In the robot's stud-welding head, an air cylinder moves a live brass bar and must not become live itself. This part joins the two.

Distances count forward from the cylinder's front face. At rest the rod, 8 mm across, ends at 5 mm, with an M4 stud standing 6 mm out of it. A metal plate, 12 mm thick, lies against the cylinder, and your part runs through its 16 mm hole. The bar has an M5 stud standing 7 mm out of its back. Behind the bar we need at least 15 mm of air to the plate, for the welding lead.

The cylinder pushes with 120 N and pulls back with 90 N, over 10 mm, at every weld. The welder stays below 200 V. Make it for 400 heads a year.

Acetal insulates, takes threads and stands repeated knocks, so one turned rod can be both joint and insulator.

It's 14 mm across, which leaves 1 mm all round in the plate's hole. At 26 mm long it puts the bar 5 + 26 - 12 = 19 mm in front of the plate at rest, more than the lead needs, and the gap only grows as the cylinder advances.

The ends are tapped M4, 7 mm deep, and M5, 8 mm deep, each a millimetre more than its stud. Between the drilled holes 8 mm of solid acetal remains, ample for 200 V.

The push goes through the end faces, not the threads: 120 N on the rod's 38 mm² ring is about 3 MPa. Only the 90 N pull loads the threads.

CAD program (FreeCAD, mm):

```python
"""Plunger insulator. z = 0 is its end on the rod, 5 mm in front of the cylinder's face at rest, and z counts forward to the bar."""

import FreeCAD as App
import Part
from FreeCAD import Vector

UP = Vector(0, 0, 1)
DOWN = Vector(0, 0, -1)
THREAD_PITCH = {3: 0.5, 4: 0.7, 5: 0.8, 6: 1, 8: 1.25, 10: 1.5, 12: 1.75, 16: 2, 32: 1.5}
LEAD_IN = 0.5

PLUNGER = {"rear_stud": (5, 25), "rod_stud": (4, 12), "screwed": 8}
INSULATOR = {"d": 14, "long": 26}


def cutter(spot, way, d, depth):
    """What one tapped hole takes away, from its mouth at spot in a face that looks along way."""
    pitch = THREAD_PITCH[d]
    drill = Part.makeCylinder((d - pitch) / 2, depth + 2 * pitch, spot, -way)
    thread = Part.makeCylinder(d / 2, depth, spot, -way)
    return drill.fuse(thread).removeSplitter()


ROD_TAP = cutter(Vector(0, 0, 0), DOWN, PLUNGER["rod_stud"][0], PLUNGER["rod_stud"][1] / 2 + 1)
INSULATOR_TAPS = [ROD_TAP, cutter(Vector(0, 0, INSULATOR["long"]), UP, PLUNGER["rear_stud"][0], PLUNGER["screwed"])]

insulator = Part.makeCylinder(INSULATOR["d"] / 2, INSULATOR["long"])
rims = [e for e in insulator.Edges if isinstance(e.Curve, Part.Circle)]
insulator = insulator.makeChamfer(LEAD_IN, rims)
insulator = insulator.cut(INSULATOR_TAPS)

result = insulator
Part.show(result)
```
